- Job: keeps the ends of a 1,000 mm wide sheet hood from sagging and shaking over a turning brush.
- Datum: the hood's flat underside, and the swing axis at its middle; x along the hood.
- The hood is 1.5 mm steel. It folds down 95 mm behind the axis.
- Above it lies a 6.35 mm plate with M6 threads at x = -155, -45 and 65, all 80 mm behind the axis. Hood and beam hang from these.
- The brush turns below: bristle tips at 200 mm radius, about a line 218 mm under the hood's underside and straight below the axis.
- Load: a person leaning on the hood's end with 300 N.
- Wet sweepings and salt.
- 12 a year.

The space is a corner between hood, fold and bristles, and the beam has to be stiff in it. A 25.4 mm square S235 tube with a 2.1 mm wall clears the bristle tips by about 5 mm. A 30 mm tube on the same line would put its corner at the tips.

It is sawn to 900 mm and welded under the hood, so sheet and tube work together. The longer free end starts at x = 65. There the load's 300 × 0.435 = 130 N·m gives about 155 MPa in the section that the holes weaken, even if the tube bears it without the sheet. S235 yields at 235 MPa.

The screws would crush the tube if they clamped both walls. Each therefore enters through a 12 mm hole in the lower wall and bears inside the upper one, which has a 6.6 mm hole. Sawing and drilling are all it needs.

The model, in CadQuery:

```python
"""Hood beam. z runs along it, from 0 at the brief's x = -450 to 900 at x = 450; +y is up.
The origin lies on the tube's middle line, 12.7 under the hood's underside and 80 behind the swing axis."""

import cadquery as cq

WALL = 2.1
CLEAR = {3: 3.4, 4: 4.5, 5: 5.5, 6: 6.6, 8: 9, 10: 11, 12: 13.5}
HOOD_BEAM = 25.4
HOOD_BEAM_L = 900
HOOD_BEAM_XS = (-155, -45, 65)


def box_tube(w, h, length, r, wall=WALL):
    """Tube along z from 0 to length."""
    bore = (
        cq.Workplane("XY")
        .rect(w - 2 * wall, h - 2 * wall)
        .extrude(length)
        .edges("|Z")
        .fillet(r - wall)
    )
    return cq.Workplane("XY").rect(w, h).extrude(length).edges("|Z").fillet(r).cut(bore)


def wall_holes(way, d, depth=WALL + 1):
    """Holes that go down from each place through one wall."""
    return (
        cq.Workplane("XZ", origin=(0, way * HOOD_BEAM / 2, HOOD_BEAM_L / 2))
        .pushPoints([(0, x) for x in HOOD_BEAM_XS])
        .circle(d / 2)
        .extrude(way * depth)
    )


result = box_tube(HOOD_BEAM, HOOD_BEAM, HOOD_BEAM_L, r=3)
for way, d in ((1, CLEAR[6]), (-1, 12)):
    result = result.cut(wall_holes(way, d))
```
